- Lies under the rubber cover ring of a robot arm's connection and lets it slip where a joint turns.
- Datum: the connection's mating face, z = 0. The piece below it is 150 mm across.
- A plate 145.6 mm across fills z = 0 to 5.5. At z = 13.5 the next housing begins, 150 across. Between them is an open gap through which a spanner reaches the screws.
- In two of three places that housing turns against the plate, at up to 120°/s.
- The rubber ring is 12.6 mm wide and 1.2 thick, 147 inside when free, and must end flush with 150.
- It has to come off and go back with the arm standing assembled.
- Oil mist and splashes; another seal keeps them out of the joint.
- 6,000 a year.

Rubber straight on a turning joint would drag and wear. PTFE slides dry, and the speed is low: 2.1 rad/s x 73 mm = 0.15 m/s.

From the plate's 145.6 mm to the outside at 150 there are 2.2 mm. The rubber takes 1.2, so this ring is 1 mm thick. Its outside, 147.6, stretches the rubber from 147, and that grip holds both in place.

It is 13.1 mm wide in a gap of 13.5, so it bridges the open part without being pinched by the turning face. A whole ring could not be fitted to a standing arm. This one is cut from strip and set round a mandrel, with a 1 mm split, so it opens over the joint and closes again.

The model, in OpenSCAD:

```openscad
// Large slide ring. Its lower end is at z = 0 here; fitted, it stands 0.1 above the mating face.

$fn = 360;

FLAT_RING_T = 1.2;
SLIDE_RING_T = 1;

radius = 75;
band = 13.5;
plate_r = radius - FLAT_RING_T - SLIDE_RING_T;

eps = 0.01;

// A plain ring, not yet split.
module ring(bore_r, outer_r, height) {
    linear_extrude(height)
        difference() {
            circle(outer_r);
            circle(bore_r);
        }
}

module slide_ring() {
    difference() {
        ring(plate_r, plate_r + SLIDE_RING_T, band - 0.4);
        translate([-plate_r - 3, -0.5, -eps])  // the split
            cube([6, 1, band + eps]);
    }
}

slide_ring();
```
